Behind the screen of a mobile robot, the top of its aluminium mast is wrapped by two plastic half-shells, and this is the rear one. The mast is 150 x 70 mm with 20 mm corners; heights here are measured down from its top end. M4 threads lie at 26 and 146 mm, 44 mm to each side, and open 10 mm holes to be hidden at 56 and 116 mm. Button stems, 30 mm across, leave both sides on the mast's middle plane at 87 mm. The front shell meets this one on that plane with a rim 160 mm wide, from 4.5 mm above the top end to 186 mm below. A lamp cap on the mast has two ears, 2 mm thick and 77.1 mm out from the centre, which the shells must hold down. A pallet load may stand 42 mm behind the middle plane. 800 a year, indoors.

A shell with curved corners that must match its neighbour's rim suits injection moulding, here in PC-ABS. Parted on the mast's middle plane, it draws straight off to the rear. Its sides have 1 degree of draft, and each stem opening is only half a hole at the rim, so the tool needs no slides.

The back lies directly on the mast. With a 2.5 mm wall it reaches 37.5 mm from the middle plane, and low screw heads add about 2 mm, still inside the 42. It covers the four open holes, and four 4.5 mm holes pass the M4 screws.

Along the sides the wall stands 2.5 mm off the mast. At top and bottom a lip closes in to 0.7 mm. The upper lip reaches 1.4 mm over each ear of the lamp cap with at most 0.2 mm of play, so the cap needs no screws of its own.

The stem openings are 31 mm, 0.5 mm clear all round.

The part in CadQuery (millimetres):

```python
"""Head back. The mast's axis is x = y = 0, and the rear lies toward -y; z is the height above the floor, with the mast's top end at 1318."""

import math
import cadquery as cq

CLEAR = {3: 3.4, 4: 4.5, 5: 5.5, 6: 6.6, 8: 9}  # ISO 273 clearance holes


def tan(degrees):
    return math.tan(math.radians(degrees))


def four(x, y, about=(0, 0)):
    return [(about[0] + i * x, about[1] + j * y) for i in (1, -1) for j in (-1, 1)]


DRAFT = 1
MAST_W = 150
MAST_D = 70
MAST_R = 20
MAST_Z = (400, 1318)
MAST_PORTS = four(44, 22)  # M6 screw ports of the extrusion
SHELL_T = 2.5
BAR_SCREW_X = MAST_PORTS[0][0]
HEAD_Z = (1132, 1322.5)
HEAD_W = 160
NECK_Z = 1232
HEAD_SCREWS = four(BAR_SCREW_X, 60, (0, NECK_Z))
BUTTON_Z = 1231


def head_form(half_w, reach, r, low, high):
    """A rounded block behind the mast's middle, drafted toward -y on all four sides."""
    lean = reach * tan(DRAFT)
    side = (
        cq.Workplane("YZ")
        .polyline([(0, low), (0, high), (-reach, high - 0.6 * lean), (-reach, low + 0.6 * lean)])
        .close()
        .extrude(half_w, both=True)
    )
    return (
        cq.Workplane("XY", origin=(0, 0, low))
        .polyline([(half_w - lean, -reach), (half_w, 0), (-half_w, 0), (lean - half_w, -reach)])
        .close()
        .extrude(high - low)
        .edges("|Z")
        .edges("<Y")
        .fillet(r)
        .intersect(side)
    )


outer = head_form(HEAD_W / 2, MAST_D / 2 + SHELL_T, MAST_R + SHELL_T, *HEAD_Z)
inner = head_form(HEAD_W / 2 - SHELL_T, MAST_D / 2, MAST_R, HEAD_Z[0] + SHELL_T, MAST_Z[1] + 2.2)
passage = head_form(MAST_W / 2 + 0.7, MAST_D / 2, MAST_R, HEAD_Z[0] - 5, HEAD_Z[1] + 5)
button_holes = cq.Workplane("YZ").center(0, BUTTON_Z).circle(31 / 2).extrude(HEAD_W, both=True)
screw_holes = cq.Workplane("XZ").pushPoints(HEAD_SCREWS).circle(CLEAR[4] / 2).extrude(MAST_D)

result = outer.cut(inner).cut(passage).cut(button_holes).cut(screw_holes)
```
